A washing drone aims a 10 mm spray lance that reaches 1.97 m from its pitch axis, and this part links the pivot block to a guide that steadies the lance further out. Measured forward from the axis, the block's square shank, 25.8 mm wide, runs from 18 to 48 mm, ahead of a 30 mm square shoulder; both its sides are tapped M3 at 27 mm, 8.5 mm above and below the centreline, and an M4 thumb screw enters from below at 32 mm. The guide is also 25.8 mm square, 16 mm long and tapped the same way at its middle, and may sit up to 200 mm out; if the drone lands on the lance, a clutch slips at 22 N·m, and 600 holders are needed a year, all working in spray.

Both neighbours are 25.8 mm square, so standard 30 x 30 x 2 mm tube in 6063-T6 slides over them with 0.2 mm of play at nominal size. The stock tolerances on width and wall can use that up, so each bar must take a 25.9 mm square gauge before it is sawn. It only needs sawing, drilling and black anodising against the spray, and at 600 a year nothing with tooling beats that.

The piece is 175 mm long, from the block's shoulder at 18 mm to 193 mm, and puts the guide's middle at 185 mm. A long span keeps the guide's load low. The clutch limits the force at the nozzle to 22 / 1.97 = 11 N. About the end of the shank that gives at most 11 N x 1.92 m = 21 N·m, and the tube's section modulus of 1,961 mm³ turns it into 11 MPa.

Each end is held by four M3 screws, two a side, through 3.4 mm holes. They only locate the parts; the bending goes through the tube's walls onto the square faces. A 4.5 mm hole in the lower wall lets the thumb screw through.

The part in OpenSCAD (millimetres):

```openscad
// Lance holder. The origin lies on the pitch axis; forward is -Y and up is +Z.

$fn = 96;

HOLDER = 30;
HOLDER_WALL = 2;
HOLDER_Y = [-193, -18];
BLOCK_END = -48;
HOLDER_SCREWS_Y = [-185, -27];
HOLDER_SCREWS_Z = [-8.5, 8.5];
LANCE_SEAT = 12;
LANCE_CATCH = [4, 4.2, 8];
THUMB_Y = BLOCK_END + LANCE_SEAT + LANCE_CATCH[0];
SCREW_D = 3.4;
THUMB_D = 4.5;
eps = 0.1;

module box_section(size, wall) {
    difference() {
        square(size, center = true);
        square(size - 2 * wall, center = true);
    }
}

module holder_holes() {
    for (y = HOLDER_SCREWS_Y, z = HOLDER_SCREWS_Z)
        translate([0, y, z])
            rotate([0, 90, 0])
                cylinder(d = SCREW_D, h = HOLDER + 2 * eps, center = true);

    translate([0, THUMB_Y, -HOLDER / 2 - eps])
        cylinder(d = THUMB_D, h = HOLDER_WALL + 2 * eps);
}

module holder() {
    difference() {
        translate([0, HOLDER_Y[1], 0])
            rotate([90, 0, 0])
                linear_extrude(HOLDER_Y[1] - HOLDER_Y[0])
                    box_section(HOLDER, HOLDER_WALL);
        holder_holes();
    }
}

holder();
```
